Please design the propeller for the two anticlockwise rotors of a racing quadcopter, seen from above. It must give 8 N at 26,000 rpm from 0.076 N m, and still pull at 22 m/s forward speed.

The datum is the motor's seat, a flat ring 9.2 mm across, with z up. From it rises a right-hand M5 stud, 7 mm long. Pilots fit the propeller by hand, many times.

Obstacles, measured from the rotor's axis: the nose at 66.7 mm; the body's tail from 59 mm outward, up to z = 2, with screw heads up to z = 3.3 at 63.5 mm and beyond; the motor's bell, which turns with the propeller, up to z = -2 out to 10 mm, falling to z = -4.5 at 13.6 mm; the motor's guard up to z = -6, out to 17 mm. The next rotor's axis is 148.5 mm away.

Blades strike grass and gates outdoors, and pilots treat them as consumables. The craft alone take 20,000 a year.

Thrust is cheapest from the largest disc, so I go to 64 mm radius, 2.7 mm short of the nose. With two blades at about 90 mm of pitch, the air leaves at 0.09 × 433 = 39 m/s, well above the flying speed.

The blades are glass-filled nylon, injection moulded: stiff enough to keep their pitch, and cheap enough to lose. Every edge has a 0.55 mm land that the melt can fill. Near the hub the section thickens to about 3 mm and swells underneath, since the bending is greatest there.

The trailing edge climbs toward the tip. Over the body's tail it is 4.8 mm above the seat, which clears the cover by 2.8 mm.

Plastic threads would wear out, so the 10 mm hub is moulded round a brass M5 nut, 7 mm across and fluted. The blades' drag turns the propeller clockwise on its right-hand thread and keeps it tight. The thrust has to be measured.

The model, in FreeCAD:

```python
"""Anticlockwise propeller."""

import math
import FreeCAD as App
import Part
from FreeCAD import Vector

DRAFT = 0.7  # degrees, on moulded walls
HUB_D, HUB_H, HUB_DOME, HUB_BELT = 10, 13.5, 6, 4
HUB_NUT_D, HUB_NUT_L, HUB_NUT_WAIST = 7, 10.5, (3.9, 5.1)
BLADE_EDGE = 0.55  # a land that the melt fills
BLADE = [(3.4, 3.2, -3.2, 6.4, 1.4, 3.2, 1.6), (6, 3.4, -4, 6.3, 0.8, 2.7, 0.9), (9, 4, -4.8, 6.4, 0.3, 2.4, 0.5),
         (14, 5, -6.2, 6.7, -0.4, 2.0, 0.2), (22, 6, -7.6, 6.8, -0.6, 1.7, 0), (32, 6.2, -8, 6.8, 0.6, 1.5, 0),
         (42, 5.6, -7.4, 6.8, 2.2, 1.35, 0), (50, 4.8, -6.2, 6.7, 3.5, 1.2, 0), (56, 3.8, -4.6, 6.6, 4.5, 1.1, 0),
         (60.5, 2.7, -2, 6.5, 5.4, 1.0, 0), (64, 1.4, 0, 6.4, 6.1, 0.8, 0)]

ORIGIN = Vector(0, 0, 0)
AXIS_Z = Vector(0, 0, 1)


def lean(height, angle=DRAFT):
    return height * math.tan(math.radians(angle))


def bezier(*poles):
    curve = Part.BezierCurve()
    curve.setPoles(list(poles))
    return curve.toShape()


def blade_section(radius, lead, trail, lead_z, trail_z, thick, belly):
    """Cambered on top, with a narrow land at both edges; flat underneath, but for the root, which swells into the hub."""
    land = BLADE_EDGE / 2
    nose = Vector(radius, lead + 0.12 * (trail - lead), lead_z + land)
    crown = Vector(radius, (lead + trail) / 2, (lead_z + trail_z) / 2 + land + 1.7 * (thick - BLADE_EDGE))
    keel = Vector(radius, (lead + trail + BLADE_EDGE) / 2, (lead_z + trail_z) / 2 - land - 2 * belly)
    lead_top = Vector(radius, lead, lead_z + land)
    lead_bottom = Vector(radius, lead, lead_z - land)
    trail_inner = Vector(radius, trail + BLADE_EDGE, trail_z - land)
    trail_bottom = Vector(radius, trail, trail_z - land)
    trail_top = Vector(radius, trail, trail_z + land)
    return Part.Wire([
        Part.makeLine(lead_top, lead_bottom),
        bezier(lead_bottom, keel, trail_inner),
        Part.makeLine(trail_inner, trail_bottom),
        Part.makeLine(trail_bottom, trail_top),
        bezier(trail_top, crown, nose, lead_top),
    ])


def turned(*profile):
    """A solid of revolution from (radius, z) points."""
    points = [Vector(x, 0, z) for x, z in profile]
    return Part.Face(Part.makePolygon(points + points[:1])).revolve(ORIGIN, AXIS_Z, 360)


def make_hub_nut():
    """A blind brass insert; its waist holds it against the thrust, its flutes against the torque."""
    r, (low, high) = HUB_NUT_D / 2, HUB_NUT_WAIST
    nut = turned((0, 0), (r, 0), (r, low - 0.4), (r - 0.4, low), (r - 0.4, high), (r, high + 0.4),
                 (r, HUB_NUT_L - 1.4), (r - 1, HUB_NUT_L), (0, HUB_NUT_L))
    flute = Part.makeCylinder(0.6, HUB_NUT_L, Vector(r + 0.3, 0, low))
    return nut.cut([flute.rotated(ORIGIN, AXIS_Z, 30 * i) for i in range(12)])


waist = HUB_H - HUB_DOME
waist_r = HUB_D / 2 - lean(waist - HUB_BELT)

blade = Part.makeLoft([blade_section(*station) for station in BLADE], True, False, False, 8)

sides = Part.makePolygon([Vector(0, 0, HUB_H), Vector(0, 0, 0), Vector(HUB_D / 2 - lean(HUB_BELT), 0, 0),
                          Vector(HUB_D / 2, 0, HUB_BELT), Vector(waist_r, 0, waist)])
dome = Part.BSplineCurve()
dome.interpolate(Points=[Vector(waist_r, 0, waist), Vector(0.7 * waist_r, 0, waist + 0.72 * HUB_DOME), Vector(0, 0, HUB_H)],
                 InitialTangent=Vector(-lean(1), 0, 1), FinalTangent=Vector(-1, 0, 0))
hub = Part.Face(Part.Wire(sides.Edges + [dome.toShape()])).revolve(ORIGIN, AXIS_Z, 360)

prop = hub.fuse([blade, blade.rotated(ORIGIN, AXIS_Z, 180)]).removeSplitter()
prop = prop.cut(make_hub_nut()).removeSplitter()

result = prop
Part.show(result)
```
